A pump's intake in a parts washer is a flat upright steel plate with 70 holes of 8 mm, ten by seven at 12 mm pitch. A foam pad of 130 x 100 x 10 mm filters the cleaner there, and this part must press it to 7 mm over its whole area while letting about 5 L/min through. Two M4 threads in the plate, 150 mm apart on the long centre line of the holes, are the only fixing. It works under water-based cleaner, and the user takes it off every month to rinse the pad. We build 3,000 washers a year, each with one.

Even pressure on soft foam calls for a stiff, open lid, so I make a shallow tray with the plate's own pattern: 70 holes of 8 mm at 12 mm pitch. Aligned holes give the shortest way through the pad, and their 3,500 mm² keeps the speed near 0.02 m/s at 5 L/min.

The tray is 133 x 103 mm outside, which leaves the pad 0.6 mm of play. It is 8.2 mm deep in 1.2 mm sheet, so the room inside is exactly 7 mm. The sides stop on the plate, and the user cannot squeeze the foam too far.

The short sides turn out as 16 mm ears with 4.5 mm holes, 150 mm apart. Two screws are quick to undo each month.

It is laser-cut and bent from DC01, with relieved corners, tumbled so that no burr cuts hands or foam, and powder-coated.

CAD program (CadQuery, mm):

```python
"""Filter holder."""

import cadquery as cq

THIN = 1.2
CORNER_GAP, RELIEF = 0.2, 2.5 * THIN
M4_CLEAR = 4.5
FILTER_W = 130
FILTER_H = 100
FILTER_GAP = 7
SIEVE_HOLE, SIEVE_PITCH, SIEVE_COUNT = 8, 12, (10, 7)
HOLDER_W, HOLDER_H, HOLDER_EAR, HOLDER_SCREWS = FILTER_W + 3, FILTER_H + 3, 16, FILTER_W + 20
UP = (True, True, False)


def channel(length, width, depth, t=THIN):
    """U channel along X that stands on its web, by its outside sizes."""
    inside = (
        cq.Workplane("XY", origin=(0, 0, t))
        .box(length, width - 2 * t, depth, centered=UP)
        .edges("|X and <Z")
        .fillet(t)
    )
    return (
        cq.Workplane("XY")
        .box(length, width, depth, centered=UP)
        .edges("|X and <Z")
        .fillet(2 * t)
        .cut(inside)
    )


def hat(length, width, depth, brim, t=THIN):
    """Hat channel along Y that stands on its web, with a brim on both sides."""
    x, edge = width / 2, width / 2 + brim
    half = [(x, 0), (x, depth - t), (edge, depth - t), (edge, depth), (x - t, depth), (x - t, t)]
    return (
        cq.Workplane("XZ")
        .polyline(half + [(-u, v) for u, v in reversed(half)])
        .close()
        .extrude(length / 2, both=True)
        # insides of the bends
        .edges("|Y")
        .edges(cq.selectors.BoxSelector((-x - t, -1, t / 2), (x + t, 1, depth - t / 2)))
        .fillet(t)
        # outsides of the bends
        .edges("|Y and (<Z or >Z)")
        .edges(cq.selectors.BoxSelector((-x - t, -1, -1), (x + t, 1, depth + 1)))
        .fillet(2 * t)
    )


def pan(length, width, depth, ear):
    """Tray of four flanges with relieved, closed corners; its ends turn out into ears."""
    reliefs = (
        cq.Workplane("XY")
        .rarray(length, 1, 2, 1)
        .box(2 * RELIEF, width, RELIEF, centered=UP)
    )
    closers = (
        cq.Workplane("XY", origin=(0, 0, RELIEF))
        .rarray(length - THIN, 1, 2, 1)
        .box(THIN, width - 2 * (THIN + CORNER_GAP), depth - 2 * RELIEF, centered=UP)
    )
    return (
        channel(length, width, depth)
        .cut(reliefs)
        .union(hat(width - 2 * RELIEF, length, depth, ear))
        .union(closers)
    )


holder = (
    pan(HOLDER_W, HOLDER_H, FILTER_GAP + THIN, HOLDER_EAR)
    .copyWorkplane(cq.Workplane("XY"))
    .rarray(SIEVE_PITCH, SIEVE_PITCH, *SIEVE_COUNT)
    .circle(SIEVE_HOLE / 2)
    .cutBlind(THIN)
    .copyWorkplane(cq.Workplane("XY"))
    .rarray(HOLDER_SCREWS, 1, 2, 1)
    .circle(M4_CLEAR / 2)
    .cutBlind(FILTER_GAP + 2 * THIN)
)

result = holder
```
